- Horizontal member across the front of a bench frame, above the door openings and below the table's struts.
- Datum: inner face of the left corner post. The right corner post's inner face is 2,320 mm away. Both posts are 40 mm wide, with M8 clearance holes on the rail's axis.
- Below it stand three door posts, 80 wide and 40 deep, centred at 770, 1,300 and 1,830 mm. Each has two M8 threads, 20 mm either side of its centre and 21 deep.
- On top stand four struts, 40 mm square, centred at 710, 830, 1,360 and 1,890 mm, each with one central M8 thread, 21 deep.
- Each strut may bring down 1,000 N.
- Five door catches sit on its rear face, near 290, 440, 1,184, 1,416 and 1,946 mm, and must adjust sideways.
- Dry workshop; ten a year.

The catches need sideways adjustment, so I use slotted 40 mm aluminium profile: a nut in the rear slot can sit anywhere. It is sawn to 2,320 mm, drilled and anodised.

Each strut stands 60 mm from a post's centre, which is 20 mm beyond the post's edge. Its 1,000 N therefore bends the rail with only 20 N m.

Ten stepped holes cross the rail. Six are sunk from the top for screws down into the door posts, and four from below for screws up into the struts. Because struts and posts are offset, every screw head stays in the open, with at least 13 mm between its counterbore and the nearest strut or post on that side. The counterbores are 14 wide and 13 deep, just past the floor of the 12.2 mm slot, so the heads bear on the solid middle. An M8 x 45 screw then reaches 18 mm into the post. Both ends are tapped M8, 21 deep, for the corner posts.

The part in build123d (millimetres):

```python
"""Front middle rail. Its left end, on the left corner post's inner face, lies at x = 40, so each x here is 40 more than the brief's."""

from build123d import *

X, Y, Z = Vector(1, 0, 0), Vector(0, 1, 0), Vector(0, 0, 1)
HERE = [(0, 0, 0)]
SIDES = (-1, 1)
CLEAR = {3: 3.4, 4: 4.5, 5: 5.5, 6: 6.6, 8: 9, 10: 11}
SPOT = {6: 11, 8: 14, 10: 21}  # counterbores for ISO 4762 heads
SUNK = {6: 6.5, 8: 8.5}
P = 40
SLOT, LIP, SLOT_WIDE, SLOT_DEEP, CORE, PROFILE_R = 8.2, 4.5, 20, 12.2, 6.8, 3
VOID, VOID_AT = 5, 15
JOINT_SUNK = 13
JOINT_THREAD = 21
LENGTH = 2400
DOOR_POST_X = (810, 1340, 1870)
REAR_POST_X = (750, 1400, 1930)
STRUT_X = (870, *REAR_POST_X)


def aim(point, way, x=None):
    """A place at point whose z runs along way."""
    way = Vector(way)
    return Plane(Vector(point), x_dir=x or (Y if abs(way.X) > 0.9 else X), z_dir=way).location


def shifted(points, by):
    return [Vector(p) + Vector(by) for p in points]


def boss(d, length, points=HERE, way=Z, mode=Mode.ADD):
    with Locations(*[aim(p, way) for p in points]):
        Cylinder(d / 2, length, align=(Align.CENTER, Align.CENTER, Align.MIN), mode=mode)


def drill(d, depth, points=HERE, way=Z, blind=False):
    """Holes from points along way; a blind one ends in the drill's point."""
    boss(d, depth, points, way, Mode.SUBTRACT)
    if blind:
        sink(d, 0, 0.3 * d, shifted(points, way * depth), way)


def sink(wide, narrow, depth, points, way):
    with Locations(*[aim(p, way) for p in points]):
        Cone(wide / 2, narrow / 2, depth, align=(Align.CENTER, Align.CENTER, Align.MIN), mode=Mode.SUBTRACT)


def counterbore(m, through, points, way, sunk=None):
    drill(CLEAR[m], through, points, way)
    drill(SPOT[m], sunk or SUNK[m], points, way)


def prism(corners, amount, plane=Plane.XY, mode=Mode.ADD):
    """An outline, extruded along the plane's normal; a corner's third number is its radius."""
    with BuildSketch(plane) as face:
        Polygon(*[c[:2] for c in corners], align=None)
        for u, v, radius in (c for c in corners if len(c) == 3):
            fillet(face.vertices().sort_by_distance((u, v, 0))[0], radius)
    extrude(face.sketch, amount, dir=plane.z_dir, mode=mode)


def profile_outline(cells=1):
    """Corners of the slotted profile, one or two cells of 40 wide."""
    floor = SLOT_WIDE / 4
    slot = [(SLOT / 2, 0), (SLOT / 2, LIP), (SLOT_WIDE / 2, LIP), (SLOT_WIDE / 2, SLOT_DEEP - floor), (floor, SLOT_DEEP)]
    slot = [(-u, v) for u, v in slot] + slot[::-1]
    corners = []
    for side in range(4):
        count, out = (cells, P / 2) if side % 2 == 0 else (1, cells * P / 2)
        edge = [(u + P * (k - (count - 1) / 2), v - out) for k in range(count) for u, v in slot] + [(count * P / 2, -out, PROFILE_R)]
        corners += [(*tuple(Vector(c[:2]).rotate(Axis.Z, 90 * side))[:2], *c[2:]) for c in edge]
    return corners


def profile_cores(cells=1):
    return [(P * (k - (cells - 1) / 2), 0) for k in range(cells)]


def profile_voids(cells=1):
    """Middle and size of each closed chamber."""
    corner = [((s * (VOID_AT + P * (cells - 1) / 2), t * VOID_AT), (VOID, VOID)) for s in SIDES for t in SIDES]
    return corner + [((0, 0), (3 * VOID, P - VOID))] * (cells - 1)


def profile(length, plane, cells=1, tapped=(0, 1), thread_l=JOINT_THREAD):
    """A length of profile from plane; tapped names the ends whose cores take M8 screws."""
    prism(profile_outline(cells), length, plane)
    with BuildSketch(plane) as hollows:
        for middle, size in profile_voids(cells):
            with Locations(middle):
                Rectangle(*size)
        with Locations(*profile_cores(cells)):
            Circle(CORE / 2)
    extrude(hollows.sketch, length, mode=Mode.SUBTRACT)
    for end in tapped:
        drill(8, thread_l, [plane.from_local_coords((*c, end * length)) for c in profile_cores(cells)], plane.z_dir * (1 - 2 * end))


def joint_holes(points, way):
    """Stepped holes across a profile, at points on its centre line, for the screws of butt joints."""
    counterbore(8, P, shifted(points, way * (-P / 2)), way, JOINT_SUNK)


def along_x(xs, y=0, z=0):
    return [(x, y, z) for x in xs]


def long_rail(*rows):
    """A rail between the corner posts, with rows of (places, way) for its joints."""
    with BuildPart() as rail:
        profile(LENGTH - 2 * P, Plane.YZ.offset(P))
        for xs, way in rows:
            joint_holes(along_x(xs), way)
    return rail.part


result = long_rail(([x + s * P / 2 for x in DOOR_POST_X for s in SIDES], -Z), (STRUT_X, Z))
```
